This bridge holds the far ends of three gear shafts and the motor in a suction arm's joint drive, and a dealer must be able to lift it off with motor and last shaft still on it. With the drive plate's underside and the joint's axis as datum, x along the link, the plate offers 5.95 mm studs, 3 mm high with M3 threads, at (33, −25), (25.5, 26) and (63, 27.5); the shafts stand at (31.2, 0), (42.8, 13.8) and (50.4, −2.5) in 5 mm bushes, press with up to 75 N, and the last carries a 30.7 mm wheel from 18 mm down. The motor, 14 mm long and 22 mm across with an 8 mm pilot and two M2 threads 16 mm apart on a line 10° from x, fits above the wheel at (53.5, −20.3). Yearly need: 600.

The bridge must repeat the drive plate's shaft centres after every removal. Each leg therefore has a 6 mm socket that fits over its stud, and the M3 screws only clamp. Sockets and bush seats are cut in one set-up, from 6061-T6.

The motor sets the height. The bridge's upper face is 15 mm below the drive plate, which leaves 1 mm over the 14 mm motor. The bridge plate is 2.5 mm thick and ends 0.5 mm above the wheel.

The legs are 8 mm round. All three stand outside the wheel's circle; the nearest is 28 mm from its axis, against a radius of 15.4. A driver therefore reaches every screw with the wheel in place, and bridge, motor and last shaft come away together.

The outline is a four-sided plate drawn 4.5 mm round the three leg centres and a fourth corner beside the motor. The motor seats in an 8 mm bore with two 2.4 mm screw holes.

The model, in CadQuery:

```python
"""Gear bridge. The drive plate's underside lies at z = -44.5 (PLATE_LOW), not at z = 0; x and y count from the joint's axis."""

from math import cos, radians, sin
import cadquery as cq

PLATE_LOW = -44.5
FINE = 0.5
COARSE = 0.8
PINION_Z = 12
WHEEL_Z = 60
OUTPUT_Z = 66
STAGE_ANGLES = (0, 50, -65, -80)        # from each axis to the next, from the joint to the motor
BUSH_D = 5
BRIDGE_TOP, BRIDGE_LOW, LEG_D = -59.5, -62, 8
LEGS = [(33, -25), (25.5, 26), (63, 27.5)]        # all clear of the last shaft's wheel, so that the bridge comes off with its motor
LEG_SEATS = (BRIDGE_LOW, BRIDGE_LOW, BRIDGE_TOP)        # all M3 x 20; the last head is sunk 2.5 mm, so its tip stands 2 mm out of the 3 mm drive plate
STUD_D, STUD_H = 6, 3       # bore of the legs' sockets, 0.05 over the drive plate's studs, and the studs' height
MOTOR_PILOT = 8
MOTOR_SCREWS = 16


def polar(r, angle):
    return r * cos(radians(angle)), r * sin(radians(angle))


def rounds(d, low, high, places):
    """Cylinders between two heights."""
    return cq.Workplane("XY", origin=(0, 0, low)).pushPoints(places).circle(d / 2).extrude(high - low)


STAGES = [(COARSE, OUTPUT_Z), (FINE, WHEEL_Z), (FINE, WHEEL_Z), (FINE, WHEEL_Z)]       # from the joint to the motor
AXES = [(0, 0)]
for (module, teeth), angle in zip(STAGES, STAGE_ANGLES):
    step = polar(module * (teeth + PINION_Z) / 2, angle)
    AXES.append((AXES[-1][0] + step[0], AXES[-1][1] + step[1]))
SHAFT_AXES, MOTOR_AXIS = AXES[1:4], AXES[4]
MOTOR_TURN = STAGE_ANGLES[3] + 90
MOTOR_HOLES = [(MOTOR_AXIS[0] + x, MOTOR_AXIS[1] + y) for x, y in (polar(side * MOTOR_SCREWS / 2, MOTOR_TURN) for side in (-1, 1))]


def make_gear_bridge():
    bridge = (
        cq.Workplane("XY", origin=(0, 0, BRIDGE_LOW))
        .polyline([LEGS[0], (LEGS[2][0], LEGS[0][1]), LEGS[2], LEGS[1]])
        .close()
        .offset2D(LEG_D / 2 + 0.5)
        .extrude(BRIDGE_TOP - BRIDGE_LOW)
        .union(rounds(LEG_D, BRIDGE_TOP, PLATE_LOW, LEGS))
    )
    socket = (
        cq.Workplane("XZ")
        .polyline([(0, BRIDGE_LOW), (1.7, BRIDGE_LOW), (1.7, PLATE_LOW - STUD_H - 0.2), (STUD_D / 2, PLATE_LOW - STUD_H - 0.2),
                   (STUD_D / 2, PLATE_LOW - 0.3), (STUD_D / 2 + 0.3, PLATE_LOW), (0, PLATE_LOW)])
        .close()
        .revolve(360, (0, 0, 0), (0, 1, 0))
    )
    for x, y in LEGS:
        bridge = bridge.cut(socket.translate((x, y, 0)))
    bridge = bridge.cut(rounds(6, BRIDGE_LOW, LEG_SEATS[-1], [LEGS[-1]]))
    for d, places in ((BUSH_D, SHAFT_AXES), (MOTOR_PILOT, [MOTOR_AXIS]), (2.4, MOTOR_HOLES)):
        bridge = bridge.cut(rounds(d, BRIDGE_LOW, BRIDGE_TOP, places))
    return bridge


result = make_gear_bridge()
```
